Design the piston for a 50 mm air cylinder that works at 10 bar, proof 15 bar, in both directions. Its two faces must be 24 mm apart; the stroke depends on it.

A 14.98 mm steel stud passes through the centre and must be sealed with an O-ring 15 x 1.5. On each face a ring-shaped flange, 15.2 mm inside and 21.4 mm outside, clamps the piston with 17.9 kN. A 48 mm plastic washer lies round each flange.

The piston has to carry these bought rings:
- two-way seal 50 x 41 x 4
- split guide ring 50 x 47 x 10 (measures 49.8 outside), which should touch the bore only when the rod bends
- split magnet 47 x 39 x 4, read by switches outside the barrel.

The annual need is 20,000.

Three rings and an O-ring have to share 24 mm. The magnet therefore goes under the guide ring: a groove 39 mm in diameter and 4.2 mm wide, cut in the floor of the guide ring's 46.9 by 10.2 mm groove. The seal's groove, 41 by 4.6 mm, lies beside them, with 3.2 mm of metal between.

The rim is 49.4 mm, 0.3 mm clear of the bore all round, while the guide ring runs 0.1 mm clear. So the ring touches first when the rod bends.

In the 15 mm bore, a groove of 17.4 mm leaves 1.21 mm for the 1.5 mm cord, a squeeze of 19%.

The clamp bears between 15.6 and 21.4 mm, on 168 mm²: 106 MPa, well within 6061-T6. The piston is turned from bar, with rim, grooves and bore in one chucking so that they run true.

CAD program (OpenSCAD, mm):

```openscad
// Piston.

$fn = 96;

BORE = 50;
STROKE = 80;
BODY_L = 106 + STROKE;
EDGE = 0.3;  // broken edges
CAP_L = 31;
SPIGOT_L = 6;
BARREL_L = BODY_L - 2 * CAP_L;
BUFFER_L = 4;
PISTON_D = 49.4;
PISTON_BORE = 15;
PISTON_L = BARREL_L - STROKE - 2 * (SPIGOT_L + BUFFER_L);
SEAL_GROOVE_D = 41;
SEAL_GROOVE = [3, 7.6];
WEAR_GROOVE_D = 46.9;
WEAR_GROOVE = [10.8, 21];  // the guide ring runs 0.1 clear of the bore until the rod bends
MAGNET_GROOVE_D = 39;
MAGNET_GROOVE = [13.8, 18];
STUD_GROOVE_D = 17.4;
STUD_GROOVE = [18, 20];  // for an O-ring 15 x 1.5

// Half section of a round piece, from [diameter, z] corners.
module section(corners) {
    polygon([for (c = corners) [c[0] / 2, c[1]]]);
}

// Half section of a groove or plain ring.
module band(inner, outer, span) {
    section([[inner, span[0]], [outer, span[0]], [outer, span[1]], [inner, span[1]]]);
}

module piston() {
    rotate_extrude()
        difference() {
            section([
                [PISTON_BORE + 2 * EDGE, 0],
                [PISTON_D - 2 * EDGE, 0],
                [PISTON_D, EDGE],
                [PISTON_D, PISTON_L - EDGE],
                [PISTON_D - 2 * EDGE, PISTON_L],
                [PISTON_BORE + 2 * EDGE, PISTON_L],
                [PISTON_BORE, PISTON_L - EDGE],
                [PISTON_BORE, EDGE]
            ]);
            band(SEAL_GROOVE_D, BORE, SEAL_GROOVE);
            band(WEAR_GROOVE_D, BORE, WEAR_GROOVE);
            band(MAGNET_GROOVE_D, BORE, MAGNET_GROOVE);
            band(0, STUD_GROOVE_D, STUD_GROOVE);
        }
}

piston();
```
